Halfway up a robot's hollow cast arm is a 90 mm hand hole, through which a fitter closes a cable clip. It needs a cover that keeps damp and dirt out and comes off again for service. The hole is in the middle of a machined round pad, 129 mm across. Four M5 threads lie on a 110 mm circle round the same centre, at 45° to the arm's length, and go through 14 mm of metal. The cover bears no load beyond a knock or a leaning hand, and liquid gasket is spread on the pad. The factory makes 300 arms a year, with one hole each.

A flat disc closes a round hole on a flat pad, so there is nothing to fold or machine. It is laser-cut from 3 mm S235, tumbled to take the edges off for the fitter's hands, and painted.

At 126 mm the disc stays about 1.5 mm inside the pad's edge all round, so a small offset doesn't leave it overhanging. It laps the 90 mm hole by 18 mm on every side, which gives the gasket a broad land.

Four 5.5 mm holes on the 110 mm circle pass the M5 screws. Each leaves 5.2 mm of sheet to the rim and 7.2 mm to the hand hole. A 12 mm screw then has 9 mm in the thread.

CAD program (CadQuery, mm):

```python
"""Hand cover."""

import cadquery as cq

CLEAR = {3: 3.4, 4: 4.5, 5: 5.5, 6: 6.6, 8: 9, 10: 11, 12: 13.5, 16: 17.5, 20: 22}

COVER_SHEET = 3
HAND_PAD = 130
HAND_PCD = 110

result = (
    cq.Workplane("XY")
    .circle((HAND_PAD - 4) / 2)
    .polarArray(HAND_PCD / 2, 45, 360, 4)
    .circle(CLEAR[5] / 2)
    .extrude(COVER_SHEET)
)
```
